Behind the end wall of an unmanned vehicle sits a camera with two lenses, and this part shades them, holds the camera at its depth and keeps water out of the wall. Datum is the colour lens's axis on the wall's inner face. The colour lens is 36 mm across; the thermal one, 20 mm, is 60 mm above. The camera's seat is 30 mm behind the wall face, and the lenses reach 8 mm forward of it. The wall is 6 mm thick and has a 4 mm cover in front, with which the mouth should be flush. From each lens's centre the view must stay free by 55 degrees to each side and 40 up and down for colour, 40 and 20 for thermal. Two M5 screws from behind, 78 mm to each side, go into the wall and hold everything; a 3 mm foam seal goes between. The camera stands on 2 mm feet round the same screws, and a 3 mm foam gasket of its own, with holes for the lenses, seals it to this part's back. Behind the wall there is room 118 mm to each side, 105 above and 50 below. Sun and hosing; 60 a year.

Two tapered funnels, one above the other in one body, with a flange behind, would need a costly mould, and 60 a year don't repay it. Printed in PA12 powder, the shape costs nothing extra, and the nylon is tough enough outdoors.

The colour funnel opens from 50 × 40 mm at the lens to 122 × 68 at the mouth, the thermal one from 34 × 24 to 62 × 28. From a lens's front, 32 mm behind the mouth, that frees 62 by 47 degrees and 44 by 24. The mouth ends 10 mm out, flush with the cover, with 4 mm walls.

Behind the wall the body widens to a flange, 174 mm across and 28 mm deep, whose front presses the foam. Two 11 mm bosses stand 2 mm proud round the screws and meet the wall first, so the 3 mm foam is always squeezed by a third and never crushed. A 4 mm floor with 37 and 21 mm holes lets the lenses through, and the camera's own foam seals on its back, squeezed from 3 to 2 mm. The camera's feet bear on the back of the flange, round the screws.

CAD program (FreeCAD, mm):

```python
"""Camera hood."""

import FreeCAD as App
import Part
from FreeCAD import Vector


def both(*spots): return [(s * x, y) for x, y in spots for s in (1, -1)]


def symmetric(*half): return [*half, *((-x, *rest) for x, *rest in reversed(half))]


CLEAR = {3: 3.4, 4: 4.5, 5: 5.5, 6: 6.6, 8: 9, 10: 11, 12: 13.5, 16: 17.5}  # ISO 273 clearance holes
WALL_T = 6
PANE_T = 4
CAMERA_Z, HOOD_SIZE, HOOD_DEPTH, HOOD_SCREW_X = 728, (130, 76), 40, 78
SIGHT_Z, SIGHT_SIZE = 788, (70, 36)
SEAL_GAP = 2
SEAL_W = 7
LENSES = (36, 20)


def outline(corners, z0, z1, r):
    """A polygon between two heights, with its upright edges rounded to r."""
    points = [Vector(x, y, z0) for x, y in corners]
    prism = Part.Face(Part.makePolygon(points + points[:1])).extrude(Vector(0, 0, z1 - z0))
    upright = [e for e in prism.Edges if e.BoundBox.ZLength > (z1 - z0) / 2]
    return prism.makeFillet(r, upright)


def drill(spots, d, depth):
    """Holes down from z = 0."""
    return [Part.makeCylinder(d / 2, depth, Vector(x, y, -depth)) for x, y in spots]


def peg(spots, d, z0, z1):
    """Round bosses between two heights."""
    return [Part.makeCylinder(d / 2, z1 - z0, Vector(x, y, z0)) for x, y in spots]


def rectangle(w, h, y, z):
    """A rectangular wire centred on x = 0 and the given y, at height z."""
    corners = [(-w / 2, y - h / 2), (w / 2, y - h / 2), (w / 2, y + h / 2), (-w / 2, y + h / 2)]
    points = [Vector(px, py, z) for px, py in corners]
    return Part.makePolygon(points + points[:1])


def hood_outline():
    low, top = CAMERA_Z - HOOD_SIZE[1] / 2, SIGHT_Z + SIGHT_SIZE[1] / 2
    step, wide, narrow = CAMERA_Z + HOOD_SIZE[1] / 2, HOOD_SIZE[0] / 2, SIGHT_SIZE[0] / 2
    return symmetric((wide, low), (wide, step), (narrow, step), (narrow, top))


def make_camera_hood():
    """A sun shade for the two lenses. z = 0 is the wall's inner face, with z outward and y up; the colour lens's axis is at x = 0, y = 728."""
    mouth, reach = WALL_T + PANE_T, HOOD_SIZE[1] / 2 + SEAL_W + 1
    hood = outline(hood_outline(), -SEAL_GAP, mouth, r=4)
    flange = outline(
        symmetric(
            (HOOD_SCREW_X + 9, CAMERA_Z - reach),
            (HOOD_SCREW_X + 9, CAMERA_Z + reach),
            (SIGHT_SIZE[0] / 2 + SEAL_W + 1, SIGHT_Z + SIGHT_SIZE[1] / 2 + SEAL_W + 1),
        ),
        mouth - HOOD_DEPTH, -SEAL_GAP, r=4)
    pegs = peg(both((HOOD_SCREW_X, CAMERA_Z)), 11, -SEAL_GAP, 0)
    hood = hood.multiFuse([flange, *pegs]).removeSplitter()
    for z, (w, h), lens in ((CAMERA_Z, HOOD_SIZE, LENSES[0]), (SIGHT_Z, SIGHT_SIZE, LENSES[1])):
        funnel = Part.makeLoft([
            rectangle(lens + 14, lens + 4, z, mouth + 4 - HOOD_DEPTH),
            rectangle(w - 8, h - 8, z, mouth),
        ], True)
        hood = hood.cut(funnel)
        hood = hood.cut(drill([(0, z)], lens + 1, HOOD_DEPTH))
    return hood.cut(drill(both((HOOD_SCREW_X, CAMERA_Z)), CLEAR[5], HOOD_DEPTH))


result = make_camera_hood()
Part.show(result)
```
